The hull of a stair-climbing wheelchair has two upright side plates. This part ties them together and carries the edges of the floor and deck sheets.

- The plates' inner faces stand 280 mm apart. Each is 6 mm thick and has one countersunk hole for an M5×16 screw on the part's axis.
- Sheets lie against one long face. Their 5.5 mm holes are 110 mm to either side of the middle, and their M5 screws reach 10 to 12 mm past the sheets.
- Worst load: two battery packs of 3.3 kg each hang on a floor held by two of these parts. A 10 g shock puts 325 N on each, shared by its two sheet screws.
- Splashed water gets into the hull.
- 2,400 are needed a year.

The part only has to keep a distance and offer threads, so it is a length of 20 × 12 mm flat bar in 6063-T6, sawn to 280 mm. Aluminium needs no coating inside the hull.

Each end has an M5 thread 13 mm deep. The plate's screw uses 10 mm of it, twice its diameter. Two more M5 threads go right through the 12 mm thickness, 110 mm from the middle, so the longest sheet screw ends flush. The end drillings stop 12 mm short of these cross holes.

The shock load bends the bar with 162 N × 30 mm = 4.9 N m at a cross hole. The section left there is 15 × 12 mm, which gives 13.5 MPa. Strength therefore doesn't set the size; the threads do, with 3.5 mm of metal beside each end thread.

CAD program (CadQuery, mm):

```python
"""Cross bar."""

import cadquery as cq

HULL_W = 140
BAR, BAR_SCREW_W = (20, 12), 110
PITCH = {3: 0.5, 4: 0.7, 5: 0.8, 6: 1, 8: 1.25, 10: 1.5, 32: 1}


def tapped(body, face, size, depth):
    """Blind tapped holes; the tap drill goes three pitches deeper."""
    drill = round(size - PITCH[size] + 0.01, 1)
    return (
        body.faces(face)
        .workplane(origin=(0, 0, 0))
        .cboreHole(drill, size, depth, depth + 3 * PITCH[size])
    )


def make_cross_bar():
    bar = cq.Workplane("XY").box(*BAR, 2 * HULL_W)
    for end in ("<Z", ">Z"):
        bar = tapped(bar, end, 5, 13)
    return (
        bar.faces(">Y")
        .workplane(origin=(0, 0, 0))
        .pushPoints([(0, end * BAR_SCREW_W) for end in (-1, 1)])
        .hole(5)
    )


result = make_cross_bar()
```
